One strap closes the shin of a two-piece brace boot for a child.

- It goes round both boot pieces at 145 mm above the floor, where the outside is an oval 86 mm deep and 81 mm wide.
- A flat three-bar buckle is supplied. Its outer bars are 15 mm apart between centres and 3.5 mm wide, with slots 3.5 × 33 mm beside the middle bar. It lies on the side toward the other leg and must stay on the strap when this is open.
- A helper tightens and opens it with one hand, and it holds at any girth, since the cover seats a little differently each time.
- A tab of hook tape, 50 × 30 mm and 1 mm thick, is supplied for the tail.
- The strap is wiped and gets sweaty.

Needed: 30 a year.

Webbing that is loop-faced along its whole length lets the hook tab grip anywhere, so there are no holes or steps to suit. I use it 30 mm wide, which leaves 3 mm in the buckle's slots, and 1.5 mm thick. With the hook tab under it the tail is 2.5 mm and still passes a 3.5 mm slot.

The piece is hot-cut to length and sewn. One end turns round an outer bar of the buckle and is stitched to itself, so the buckle can't be lost. The rest goes round the boot, through the other slot, round the second outer bar and back over itself.

That turn matters: two runs share the pull at the buckle, so the hook joint sees about half the strap's tension, and it is loaded in shear, where hook tape is strong. The tail runs back over three bends of the boot and 12 mm beyond, enough for the whole tab to lie on webbing.

CAD program (FreeCAD, mm):

```python
"""Left shin strap."""

import math

import FreeCAD as App
import Part
from FreeCAD import Vector

BOOT = [
    (-154, 3, 71, 3, 45, 2.7, 0.14, 1),
    (-155, 17, 76, 11, 47, 2.7, 0.14, 1),
    (-151, 31, 78, 19, 46.5, 2.6, 0.11, 1),
    (-138, 44, 79, 26, 44.5, 2.4, 0.03, 1),
    (-112, 52, 78, 33, 43, 2.2, -0.04, 1),
    (-79, 57, 76, 42, 42, 2.1, -0.06, 0.95),
    (-51, 63, 72, 53, 40.5, 2.1, -0.05, 0.9),
    (-33, 76, 66, 72, 38.5, 2.1, -0.02, 0.8),
    (-24, 98, 61, 96, 37.5, 2.1, 0, 0.7),
    (-23, 125, 60, 125, 38.5, 2.1, 0, 0.5),
    (-28, 170, 64, 170, 43, 2.2, 0, 0.25),
    (-34, 215, 69, 215, 47, 2.3, 0, 0),
    (-36, 250, 72, 250, 47.5, 2.4, 0, 0),
    (-36, 290, 69, 290, 47.5, 2.4, 0, 0),
]
SPLAY, SPLAY_AT = 0.05, -100  # the foot points inward about this x
STRAP_W = 30
STRAP_T = 1.5
STRAP_GAP = 0.1  # between sewn layers
HOOK_T = 1
BUCKLE_SPAN = 15
BUCKLE_LOOP = 4  # inside a strap's turn round a bar


def polar(r, degrees):
    return r * math.cos(math.radians(degrees)), r * math.sin(math.radians(degrees))


def belt(wheels, z=0):
    """Lines and arcs round circles (x, y, r): r > 0 turns left, r < 0 right, r = 0 is a point."""
    on = lambda x, y, r, a: Vector(x + r * math.sin(a), y - r * math.cos(a), z)
    curves, last = [], None
    for (x0, y0, r0), (x1, y1, r1) in zip(wheels, wheels[1:]):
        way = math.atan2(y1 - y0, x1 - x0) - math.asin((r1 - r0) / math.hypot(x1 - x0, y1 - y0))
        if r0 and last is not None:
            turn = (way - last) % math.copysign(math.tau, r0)
            curves.append(Part.Arc(*(on(x0, y0, r0, last + turn * k / 2) for k in range(3))))
        curves.append(Part.LineSegment(on(x0, y0, r0, way), on(x1, y1, r1, way)))
        last = way
    return curves


def wheel(before, corner, after, r):
    """The circle that rounds a corner."""
    a, b = (corner - before).normalize(), (after - corner).normalize()
    centre = corner + (b - a).normalize() * (r / math.cos(a.getAngle(b) / 2))
    return centre.x, centre.y, math.copysign(r, a.cross(b).z)


def even(rows, count, reach):
    """Rows at even steps, on curves that pass through the given ones and never overshoot them."""
    steps = [reach(a, b) for a, b in zip(rows, rows[1:])]
    rates = [[(v - u) / h for u, v in zip(a, b)] for a, b, h in zip(rows, rows[1:], steps)]
    slopes = [rates[0], *([2 * p * q / (p + q) if p * q > 0 else 0 for p, q in zip(a, b)] for a, b in zip(rates, rates[1:])), rates[-1]]
    run, out = [sum(steps[:k]) for k in range(len(steps) + 1)], []
    for i in range(count):
        s = i * run[-1] / (count - 1)
        k = min(sum(1 for v in run if v <= s), len(steps)) - 1
        t, h = (s - run[k]) / steps[k], steps[k]
        out.append([(1 + 2 * t) * (1 - t) ** 2 * a + t * (1 - t) ** 2 * h * p + t * t * (3 - 2 * t) * b + t * t * (t - 1) * h * q for a, b, p, q in zip(rows[k], rows[k + 1], slopes[k], slopes[k + 1])])
    return out


def oval(fullness, count):
    """Points round a unit oval, from the rear: fullness 2 is a circle, more is squarer."""
    ways = [polar(1, 360 * k / count) for k in range(count)]
    return [(c / size, s / size) for c, s in ways for size in [(abs(c) ** fullness + abs(s) ** fullness) ** (1 / fullness)]]


def splay(x, share=1):
    return -share * SPLAY * (x - SPLAY_AT)


def last(rings, count):
    """Rings of points on the left boot."""
    reach = lambda a, b: math.sqrt(((a[0] - b[0]) / 2.2) ** 2 + (a[1] - b[1]) ** 2) ** 0.75
    grid = []
    for x0, z0, x1, z1, half, fullness, taper, share in even(BOOT, rings, reach):
        row = []
        for c, s in oval(fullness, count):
            x = x0 + (x1 - x0) * (c + 1) / 2
            row.append(Vector(x, half * s * (1 - taper * c) + splay(x, share), z0 + (z1 - z0) * (c + 1) / 2))
        grid.append(row)
    return grid


def swept(wheels, width, t, plane):
    """A band that runs round these wheels, as a solid; its width stands square on the plane."""
    right, left = (belt([(x, y, r + d) for x, y, r in wheels], -width / 2) for d in (t / 2, -t / 2))
    outline = [
        *right,
        Part.LineSegment(right[-1].EndPoint, left[-1].EndPoint),
        *reversed(left),
        Part.LineSegment(left[0].StartPoint, right[0].StartPoint),
    ]
    band = Part.Face(Part.Wire([c.toShape() for c in outline])).extrude(Vector(0, 0, width))
    return band.transformed(plane.toMatrix())


def girdle(points, ways, off, flat, first):
    """Wheels for a band that lies so far off these points. It has a flat facing each of the ways; first: the length of the first one."""
    lines = [(c, s, max(p.x * c + p.y * s for p in points) + off) for c, s in (polar(1, way) for way in ways)]
    corners = [Vector((h * s2 - h2 * s) / (c * s2 - c2 * s), (h2 * c - h * c2) / (c * s2 - c2 * s), 0) for (c, s, h), (c2, s2, h2) in zip(lines, lines[1:] + lines[:1])]
    room = [((b - a).Length - (first if k == 0 else flat)) / 2 for k, (a, b) in enumerate(zip(corners[-1:] + corners, corners))]
    wheels = []
    for k, corner in enumerate(corners):
        after = (k + 1) % len(ways)
        turn = (ways[after] - ways[k]) % 360
        r = min(room[k], room[after]) / math.tan(math.radians(turn) / 2)
        wheels.append(wheel(corners[k - 1], corner, corners[after], r))
    return wheels


def beside(wheel, other, length):
    """The point so far along the run that leaves the wheel for the other."""
    run = belt([wheel, other])[0]
    point = run.StartPoint + (run.EndPoint - run.StartPoint).normalize() * length
    return point.x, point.y, 0


def boot_strap(plane, facing, covered, tip, stitched):
    """The strap's wheels, width, thickness and plane, on the boot."""
    to_plane = plane.inverse()
    skin = [to_plane.multVec(p) for row in last(120, 72) for p in row]
    points = [p for p in skin if abs(p.z) <= STRAP_W / 2 + 1]
    ways = [facing, *(facing + 45 + 27 * k for k in range(11))]
    wheels = girdle(points, ways, STRAP_T / 2, STRAP_T + 0.5, BUCKLE_SPAN + 4)
    seat = belt([wheels[-1], wheels[0]])[0]
    along = (seat.EndPoint - seat.StartPoint).normalize()
    out, r = along.cross(Vector(0, 0, 1)), (BUCKLE_LOOP + STRAP_T) / 2
    middle = (seat.StartPoint + seat.EndPoint) * 0.5 + out * r
    bars = [(p.x, p.y, -r) for p in (middle + along * (d * BUCKLE_SPAN / 2) for d in (1, -1))]
    over = [(x, y, -r - STRAP_T - HOOK_T) for x, y, r in wheels]
    sewn = [(x, y, r + STRAP_T + STRAP_GAP) for x, y, r in wheels[:2]]
    tail = over[: -covered - 1 : -1]
    path = [beside(*sewn, stitched), (*sewn[0][:2], -sewn[0][2]), bars[0], *wheels, bars[1], *tail, beside(tail[-1], over[-covered - 1], tip)]
    return path, STRAP_W, STRAP_T, plane


left_shin = App.Placement(Vector(0, 0, 145), App.Rotation(Vector(1, 0, 0), 180))

result = swept(*boot_strap(left_shin, facing=-100, covered=3, tip=12, stitched=2))
Part.show(result)
```
